A fan blows warm air up through the lid of a control cabinet. Please cover it so that air gets out and water stays away.

Datum: the fan's axis on the lid's top surface; x to the right, y away from the operator.
- The lid is slotted within an 88 mm circle round the datum. The fan moves up to 87 m³/h.
- Two water couplings stand to the left. Their nearest edge is at x = -127, and they may drip or spray when unplugged.
- Stop buttons stand to the right, from x = 111 on.
- The lid ends at y = -88.5 and y = 142.5.
- Separate flat pieces will close the two ends, left and right.

No finger may reach the fan, and water lying on the lid must not run in. One per cabinet, 120 a year.

Spray comes from the left, so the air leaves at the back, away from both couplings and operator. The hood is a bent strip of DC01, 1.5 mm thick, laser-cut with its slots in the flat, then joined to the lid and coated with it.

It is 182 mm long, 152 mm wide at the foot and 62 mm high, or 63.5 mm over its canopy. Both sides lean in at 62° to the lid, so water runs off, and the flat top is about 83 mm wide. It stays 36 mm clear of the couplings and 20 mm clear of the buttons.

Only the rear side is open, with 14 slots of 40 x 8 mm. An 8 mm slot keeps fingers out. Together they give about 4,400 mm², so 87 m³/h leaves at no more than 5.5 m/s. The slots need 164 mm, and that sets the hood's length. They start 18 mm up the slope, which makes a sill about 16 mm high against water on the lid.

The slots open partly upward. Without a cover, water that runs down the rear side meets them on 112 of its 182 mm. It drips in, and the sill holds it until it runs into the lid's slots. So the hood has a canopy: a strip of the same sheet, 182 mm long, which laps the flat top by about 16 mm and is welded to it with a tight seam along the front edge and both ends of the lap. It reaches back to y = 80, which is 12 mm past the slots and 4 mm past the hood's foot. Its rear edge is turned down, 8 mm high, so that water drips off onto the lid. A flat cheek, welded to canopy and slope, closes its left end down to the lid against spray. About 28 mm stays open between the turned edge and the slope, over 5,000 mm². That is more than the slots have, so the air still gets out.

The part in FreeCAD (millimetres):

```python
"""Cabinet hood. The brief's datum lies at (-1013, -266, 963) here; the axes run the same way."""

import math
import FreeCAD as App
import Part
from FreeCAD import Vector

CABINET_Z = (416, 960)
CABINET_T = 1.5


def pos(x=0, y=0, z=0, turn=0, tilt=0):
    """A placement at x, y, z, turned about z and then tilted about its own y."""
    return App.Placement(Vector(x, y, z), App.Rotation(Vector(0, 0, 1), turn) * App.Rotation(Vector(0, 1, 0), tilt))


def block(x, y, z, place, r=0):
    """A box between the pairs x, y and z of a placement, with its edges along z rounded."""
    box = Part.makeBox(x[1] - x[0], y[1] - y[0], z[1] - z[0], Vector(x[0], y[0], z[0]))
    if r:
        box = box.makeFillet(r, [e for e in box.Edges if e.BoundBox.ZLength > 1])
    return box.transformed(place.toMatrix())


def flange(place, width, t, angle, length):
    """Bent sheet that starts at the place's origin, heads along its x and bends down by the angle into a straight leg."""
    def point(r, turn, along=0):
        a = math.radians(turn)
        return Vector(r * math.sin(a) + along * math.cos(a), -width / 2, -t + r * math.cos(a) - along * math.sin(a))

    inner, outer = t, 2 * t
    section = Part.Wire([
        Part.LineSegment(point(inner, 0), point(outer, 0)).toShape(),
        Part.Arc(point(outer, 0), point(outer, angle / 2), point(outer, angle)).toShape(),
        Part.LineSegment(point(outer, angle), point(outer, angle, length)).toShape(),
        Part.LineSegment(point(outer, angle, length), point(inner, angle, length)).toShape(),
        Part.LineSegment(point(inner, angle, length), point(inner, angle)).toShape(),
        Part.Arc(point(inner, angle), point(inner, angle / 2), point(inner, 0)).toShape(),
    ])
    return Part.Face(section).extrude(Vector(0, width, 0)).transformed(place.toMatrix())


LID_Z = CABINET_Z[1] + CABINET_T
LID_TOP = LID_Z + CABINET_T
HOOD_X, HOOD_Y, HOOD_H, HOOD_SLOPE = (-1104, -922), (-342, -190), 62, 62
HOOD_SLOTS, HOOD_SLOT, HOOD_SILL = 14, (40, 8), 18  # the hood is shut toward the couplings, and lets the air out on its far side, above a sill
HOOD_CANOPY = (26, 80, 8)  # it keeps water off the slots: front and rear edge from the hood's middle, and height of the turned-down edge


def hood_section():
    """The length of the hood's slanted sides, and half the width of its flat top."""
    t, a = CABINET_T, math.radians(HOOD_SLOPE)
    slant = (HOOD_H - t - t * (1 - math.cos(a))) / math.sin(a)
    return slant, (HOOD_Y[1] - HOOD_Y[0]) / 2 - slant * math.cos(a) - 2 * t * math.sin(a)


t, (slant, half) = CABINET_T, hood_section()
top = pos(sum(HOOD_X) / 2, sum(HOOD_Y) / 2, LID_TOP + HOOD_H - t)
left, right, (front, back, lip) = HOOD_X[0] - top.Base.x, HOOD_X[1] - top.Base.x, HOOD_CANOPY

hood = block((left, right), (-half, half), (0, t), top)
hood = hood.multiFuse([flange(top * pos(turn=turn) * pos(half), right - left, t, HOOD_SLOPE, slant) for turn in (90, 270)]).removeSplitter()

side = top * pos(0, half, -t, turn=90, tilt=HOOD_SLOPE) * pos(slant - HOOD_SILL, 0, t)
for k in range(HOOD_SLOTS):
    hood = hood.cut(block((-HOOD_SLOT[0], 0), (-HOOD_SLOT[1] / 2, HOOD_SLOT[1] / 2), (-1, t + 1), side * pos(0, 12 * (k - (HOOD_SLOTS - 1) / 2)), 2))

canopy = block((left, right), (front, back - 2 * t), (t, 2 * t), top)  # canopy, welded to the flat top
edge = flange(top * pos(0, back - 2 * t, t, turn=90), right - left, t, 90, lip - 2 * t)
cheek = block((left, left + t), (0, back - 2 * t), (t - HOOD_H, t), top)
cheek = cheek.cut(block((-99, 99), (-99, 99), (-99, t / 2), side))  # cheek toward the couplings, drawn into the slope as welded

result = hood.multiFuse([canopy, edge, cheek]).removeSplitter()
Part.show(result)
```
